On a packing robot, a hose with the gripper's lines ends beside the elbow. From there the lines cross over two motors toward the middle of the arm. This part holds the hose's end and covers the lines from above. Sizes are in mm in side view from the elbow axis, x forward and z up.

- It mounts on the flat side of the gearbox, on four M5 threads at x = 135 and 192, z = 140 and 200.
- The hose ends in a swivel fitting at x = −12.5, z = 232, which needs an opening of Ø80. Its two M5 screws sit 47 behind and 23 below the centre, and 47 ahead and 23 above.
- The fitting stands 7 proud and its screw heads 9, and the lower arm passes 14.5 outside the gearbox's side.
- The motors stay 3 inside that side.
- Cover at least 80 inward from it.
- Pull of the hose: about 30 N. Indoors, some splashes. 400 a year.

A side plate and a roof make one sheet with one bend, so I laser-cut it from 4 mm S235, bend it once and powder coat it.

The thickness follows from the gap to the lower arm. Plate and screw heads take 4 + 9 = 13 of the 14.5 mm, and 1.5 mm remain. Four millimetres also hold the M5 threads of the fitting, so no nuts are needed on the side where the lines run.

The plate lies on the gearbox's side and reaches back from there past the motors to the opening. Its top edge is 182 mm long and climbs backward at 19°, which leaves height for the lines as they come in. The roof bends inward from this edge with an inner radius of 4 and reaches 98 mm from the plate's inner face. It also stiffens the overhanging part of the plate. Outer corners are rounded, since hoses swing close by.

CAD program (FreeCAD, mm):

```python
"""Elbow hood. The origin is the front end of the plate's top edge, on the inner face: 104 ahead of the elbow axis and 248 above it.
x runs backward up that edge, y upward and square to it, and z outward to the lower arm."""

import math
import FreeCAD as App
import Part
from FreeCAD import Vector

CLEARANCE = {4: 4.5, 5: 5.5, 6: 6.6, 8: 9, 10: 11, 12: 13.5, 16: 17.5}
PX = Vector(1, 0, 0)
PY = Vector(0, 1, 0)
PZ = Vector(0, 0, 1)

HOOD_SPOTS = [(135, 140), (135, 200), (192, 140), (192, 200)]
HOOD_THICK, HOOD_SLOPE, HOOD_CORNER, HOOD_LENGTH, HOOD_ROOF, HOOD_BEND_R = 4, 19, (104, 248), 182, 94, 4
HOOD_SIDE = [(-82, 232, 20), (-22, 124, 12), (208, 124, 6), (208, 214, 6), (122, 214, 0)]
INLET_AT = (105, -53)
INLET_WINDOW = 80
INLET_SPOTS = [(37, -37), (-37, 37)]


def on_hood(x, z):
    slope = math.radians(HOOD_SLOPE)
    dx, dz = x - HOOD_CORNER[0], z - HOOD_CORNER[1]
    return (-dx * math.cos(slope) + dz * math.sin(slope), dx * math.sin(slope) + dz * math.cos(slope))


def drills(spots, d):
    return [Part.makeCylinder(d / 2, HOOD_THICK + 2, Vector(x, y, -1), PZ) for x, y in spots]


HOOD_OUTLINE = [(0, 0, 0), (HOOD_LENGTH, 0, 0)] + [(*on_hood(x, z), r) for x, z, r in HOOD_SIDE]
HOOD_HOLES = drills([on_hood(*spot) for spot in HOOD_SPOTS], CLEARANCE[5])
INLET_TAPS = drills([(INLET_AT[0] + x, INLET_AT[1] + y) for x, y in INLET_SPOTS], 5)
HOOD_WINDOW = drills([INLET_AT], INLET_WINDOW)

points = [Vector(x, y, 0) for x, y, r in HOOD_OUTLINE]
plate = Part.Face(Part.makePolygon(points + points[:1])).extrude(PZ * HOOD_THICK)
for x, y, r in HOOD_OUTLINE:
    if r:
        corner = Vector(x, y, HOOD_THICK / 2)
        plate = plate.makeFillet(r, [e for e in plate.Edges if e.CenterOfMass.distanceToPoint(corner) < 0.01])

section = [Vector(0, 0, 0), Vector(HOOD_LENGTH, 0, 0), Vector(HOOD_LENGTH, 0, HOOD_THICK), Vector(0, 0, HOOD_THICK)]
bend = Part.Face(Part.makePolygon(section + section[:1])).revolve(Vector(0, 0, -HOOD_BEND_R), -PX, 90)

roof_end = -HOOD_BEND_R - HOOD_ROOF
roof = Part.makeBox(HOOD_LENGTH, HOOD_THICK, HOOD_ROOF, Vector(0, HOOD_BEND_R, roof_end))
roof = roof.makeFillet(8, [e for e in roof.Edges if abs(e.CenterOfMass.z - roof_end) < 0.01 and abs(e.Length - HOOD_THICK) < 0.01])

hood = plate.multiFuse([bend, roof]).removeSplitter()
result = hood.cut(HOOD_HOLES + HOOD_WINDOW + INLET_TAPS)
Part.show(result)
```
